120 a year of a strut rod are needed, two for each robot. The rod holds a track frame steady against the hull's rear corner, outdoors in mud and rain.

It joins two ring-shaped eyes whose centres are 108.2 mm apart. Measured from each centre toward the other, the eye has a flat seat 12 mm across at 17 mm. An M6 threaded hole runs inward from that seat to a bush at 8 mm, which the rod must not touch.

The upper eye is to sit firm against the rod. The lower eye must be turned into line at assembly, by up to half a turn either way, then locked by a standard M6 nut 5.2 mm high, which needs 3 mm to back off meanwhile. The load is 1.0 kN along the rod, in either direction.

The seats are 108.2 - 34 = 74.2 mm apart. Taking off 5.2 mm for the nut and 3 mm for backing it off leaves a body 66.0 mm long.

I saw it from 10 mm bright 7075 bar and cut an M6 thread on each end. The body's end forms a shoulder that seats the upper eye. Both threads reach 8.2 mm into their eyes and stop 0.8 mm short of the bush, which allows the 0.5 mm of half a turn. The lower end is 16.4 mm long, because it also carries the nut and its room to back off.

Behind each thread is a relief 4.6 mm in diameter and 1.6 long, so eye and nut can run up to the shoulder. This is the weakest section: 1000 N on 16.6 mm² is 60 MPa, low for 7075. Buckling is far off at about 29 kN for a 10 mm rod of this length. Black paint protects it.

The model, in CadQuery:

```python
"""Brace rod."""

import math
import cadquery as cq

LUG = (-220, 139)
BRACE_BOSS = (-312, 196)
EYE_FLAT = 17
ROD_D = 10
ROD_THREAD = 6
ROD_RELIEF = (4.6, 1.6)
ROD_IN_EYE = 8.2
ROD_ADJUST = 3
NUT = {6: (10, 5.2), 8: (13, 6.8)}  # ISO 4032: across flats, height


def steps(start, *lengths):
    """A stepped outline from z = start: (diameter, z at which it ends)."""
    starts = [start, *(z for _, z in lengths)]
    return [(d, at) for (d, z), before in zip(lengths, starts) for at in (before, z)]


def rod_end(shoulder, way, length):
    """From a shoulder outward: relief, thread and chamfer."""
    return [(d, shoulder + way * z) for d, z in [(ROD_D, 0), *steps(0, ROD_RELIEF, (ROD_THREAD, length - 0.5)), (ROD_THREAD - 1, length)]]


ROD_SPAN = math.dist(BRACE_BOSS, LUG) - 2 * EYE_FLAT
ROD_SHOULDER = ROD_SPAN - NUT[ROD_THREAD][1] - ROD_ADJUST
BRACE_ROD = rod_end(0, -1, ROD_IN_EYE)[::-1] + rod_end(ROD_SHOULDER, 1, ROD_SPAN - ROD_SHOULDER + ROD_IN_EYE)


def make_brace_rod():
    """The upper eye seats on its shoulder; the lower one is turned into line and to length, and a jam nut locks it.

    z = 0 is the upper eye's seat, 17 mm from that eye's centre, and +Z points to the lower eye.
    """
    outline = [(d / 2, z) for d, z in BRACE_ROD]
    return (
        cq.Workplane("XZ")
        .polyline([(0, outline[0][1]), *outline, (0, outline[-1][1])])
        .close()
        .revolve(360, (0, 0), (0, 1))
    )


result = make_brace_rod()
```
